Please design a small cooler for the step-down converters on a power supply's backplane. Each converter is a flat-topped block, 14 x 14 mm, and loses 4 W at full load. Part of that goes into the board's copper; the cooler sheds what it can of the rest into air of up to 40 °C, which the unit's fans draw past.

It sits on the converter's top face and must not overhang it: a pin stands 0.6 mm beyond one edge. Above the top face there is 10.6 mm before the cage's steel, of which 2 mm must stay clear. It carries no load but its own weight, and the board has no holes to spare for it. Two go into each unit, 20,000 a year.

With no overhang allowed, the only way to gain surface is upwards. I use an aluminium 6063 profile, sawn to 14 mm: a 1.8 mm base with four fins, 8 mm high in all, which leaves 2.6 mm to the steel.

The fins are 1 mm thick with gaps of 3.3 mm, which extrude easily and let air in. The outer two stand flush with the edges. Without the underside and the sawn ends, that gives about 940 mm², against 196 mm² for the converter's bare top.

The base is flat and has no holes, since thermal adhesive holds it; a piece of 2 g needs no more. Sawing and tumbling finish it, with no machining. How much of the 4 W it takes, and how warm the converter runs, must be measured on the loaded board.

CAD program (CadQuery, mm):

```python
"""Converter sink."""

import cadquery as cq

FIN = 1
CONVERTER = (14, 14, 5)
CONVERTER_SINK_H = 8

sink = (
    cq.Workplane("XY")
    .box(CONVERTER[1], CONVERTER[0], 1.8, centered=(True, True, False))
    .rarray(1, (CONVERTER[0] - FIN) / 3, 1, 4)
    .rect(CONVERTER[1], FIN)
    .extrude(CONVERTER_SINK_H)
)

result = sink
```
